Inside the socket of an arm prosthesis, this part separates the end of the stump from a circuit board. Measured along the socket's axis from the plane where the stump ends, a ledge lies 2.4 mm deeper, in a round seat of 89 mm that narrows to 82 mm; the board's near face lies 6.4 mm deeper. The board is 1.6 mm thick and rests on three posts, evenly spaced on a 36 mm circle, with pilot holes for 2.2 mm tapping screws. Sensor leads 1 mm thick come up grooves in the seat's wall and turn inward over the ledge. The stump may press with 500 N, spread over the surface, and sweats; nothing hard may stand out toward it. 100 are needed a year.

The part has to carry the stump's push without sagging onto the board, and stay smooth on the skin side. At 100 a year a mould doesn't pay, so it is printed in PA12 from powder.

The disc is 88.6 mm across, 0.2 mm clear of its seat all round, and 2.4 mm thick, so it ends flush with the stump's plane. Held only at its rim, such a disc would sink about 7 mm under 500 N, and the board is 4 mm behind it. Three bosses of 7 mm therefore reach to the board and rest on the posts through it.

The same three screws hold lid and board. Their heads seat 1.5 mm short of the board in 4.6 mm wells, about 3 mm below the skin side. Left open to the stump, these wells would let sweat run past the heads through the 2.5 mm screw holes to the board; the silicone round the rim doesn't stop it. Once the screws are tight, each well is therefore filled with silicone, flush with the skin side, and left to cure before the socket is worn. The silicone is a skin-safe, neutral-curing grade, since the acid that other grades give off attacks a board's copper. Whoever has to reach the board picks the three plugs out and fills the wells anew afterwards. On the board's side the rim is rounded by 1 mm, where the leads turn over it.

The part in CadQuery (millimetres):

```python
"""Socket lid. It parts the stump from the controller, and is bedded in silicone against sweat; its three screws hold the controller too.
z = 0 is the socket's rim; the stump ends at z = 100, and the board lies beyond it, toward +z."""

import math
import cadquery as cq

CLEAR = {2: 2.3, 2.5: 2.8, 3: 3.4, 4: 4.5}
BOARD_T = 1.6
COVER_SEAT = 1.5
STUMP_L = 100
LID_R = 44.5
LID_T = 2.4
CUFF_BOARD_Z = 108
CUFF_BOARD_HOLES = (36, 3, 90)
ELECTRODES = 16


def polar(r, degrees):
    return r * math.cos(math.radians(degrees)), r * math.sin(math.radians(degrees))


CUFF_PITCH = 360 / ELECTRODES
CUFF_BOARD_PLACE = cq.Plane((0, 0, CUFF_BOARD_Z), (*polar(1, 1.5 * CUFF_PITCH), 0), (0, 0, -1))  # a plug faces each four electrodes

d, count, start = CUFF_BOARD_HOLES
seats = cq.Workplane(CUFF_BOARD_PLACE).workplane(offset=BOARD_T).polarArray(d / 2, start, 360, count)

posts = seats.circle(7 / 2).extrude(CUFF_BOARD_Z - BOARD_T - STUMP_L)
screw_holes = seats.circle((CLEAR[2] + 0.2) / 2).extrude(10)
head_holes = seats.circle(4.6 / 2).extrude(10).translate((0, 0, -COVER_SEAT))  # filled with silicone over the tightened screws, flush with the skin side

lid = (
    cq.Workplane("XY", origin=(0, 0, STUMP_L))
    .circle(LID_R - 0.2)
    .extrude(LID_T)
    .faces(">Z")
    .edges()
    .fillet(1)
    .union(posts)
    .cut(screw_holes)
    .cut(head_holes)
)

result = lid
```
